On each flank of the vehicle the operator finds a stop button, a rotary switch and a power socket. They must sit behind the body's surface, so that a wall or a branch can't touch them. Design the housing that holds them.

A removable body panel has a window for it, 290 × 128 mm. The panel must come off without disturbing any cable, so the housing can't be fixed to it; keep 2 mm behind its inner face. A flat foot, which is bolted to the frame, stands upright 148 mm from the window's centre towards one end, and carries the housing.

Button and switch need 22 mm standard panel holes (22.3 mm). The button's head is 40 mm across and 39 mm high; the switch handle is 60 mm across and 40 mm high. The socket needs a 61 mm hole, with a flange 84 mm across, and stands 38 mm high. Rain and hard slaps occur. Yearly need: 24.

The housing is an open tray, folded from 3 mm mild steel. Its back carries the three devices and four sides rise round them. At two dozen a year a press brake does it without a drawing tool; the open corners are welded shut. Sides no longer than their bends would end 5 mm short of each inner corner and leave a gap of 7 mm, too wide to weld in 3 mm sheet. So each side is 4.5 mm longer at both ends, above its bend. The inner edges then stand 0.7 mm apart: the sides don't jam as they are folded, and the weld bridges the rest. Where two bends meet at a corner of the back, a hole about 6 mm wide remains; it is filled with weld over a copper backing.

Inside it measures 290 × 128 mm, like the panel's window, so no ledge catches dirt or fingers. The outside is 296 mm long, which brings one end face exactly to the foot at 148 mm, where it is welded.

The depth is 80 mm, 77 mm inside. The tallest device stands 40 mm high, so all three stay at least 37 mm behind the rim.

The devices sit in one row at half height. The socket is 83 mm from the centre at the end away from the foot; the switch is 17 mm and the button 97 mm towards the foot. That leaves 28 mm between socket and handle and 30 mm between handle and button, enough for a gloved hand to hit the right one. It is painted after welding.

The model, in CadQuery:

```python
"""Pocket, lying on its back: x runs along the vehicle toward the foot, y up and z outward. The origin is on the back's outer face, behind the window's centre."""

import math
import cadquery as cq

SKIN_R = 5
POCKET, POCKET_DEPTH, POCKET_T = (368, 1202, 290, 128), 80, 3  # the window's centre along the vehicle and above the ground, its length and height; then the pocket's depth and sheet
SOCKET_Y, SWITCH_Y, BUTTON_Y = 285, 385, 465
SIDE_REACH = SKIN_R - 0.5  # each side is longer than its bend by this at both ends, and stops just short of the inner corner

back = POCKET_T + SKIN_R
w, h = POCKET[2] / 2 - SKIN_R, POCKET[3] / 2 - SKIN_R


def bent_side(edge, half_length):
    """The bend at x = edge and the side that stands on it."""
    s = math.sqrt(0.5)
    bend = (
        cq.Workplane("XZ")
        .moveTo(edge, 0)
        .threePointArc((edge + back * s, back - back * s), (edge + back, back))
        .lineTo(edge + SKIN_R, back)
        .threePointArc((edge + SKIN_R * s, back - SKIN_R * s), (edge, POCKET_T))
        .close()
        .extrude(half_length, both=True)
    )
    side = (
        cq.Workplane("XY")
        .box(POCKET_T, 2 * (half_length + SIDE_REACH), POCKET_DEPTH - back, centered=(False, True, False))
        .translate((edge + SKIN_R, 0, back))
    )
    return bend.union(side)


part = (
    cq.Workplane("XY")
    .rect(2 * w, 2 * h)
    .extrude(POCKET_T)
    .cut(
        cq.Workplane("XY")
        .pushPoints([(y - POCKET[0], 0) for y in (SWITCH_Y, BUTTON_Y)])
        .circle(22.3 / 2)  # switch and stop button 22 mm, IEC 60947-5-1
        .extrude(POCKET_T)
    )
    .cut(cq.Workplane("XY").center(SOCKET_Y - POCKET[0], 0).circle(61 / 2).extrude(POCKET_T))
)
for angle, edge, half_length in ((0, w, h), (90, h, w), (180, w, h), (270, h, w)):  # the corners are welded shut; they are drawn open
    part = part.union(bent_side(edge, half_length).rotate((0, 0, 0), (0, 0, 1), angle))

result = part
```
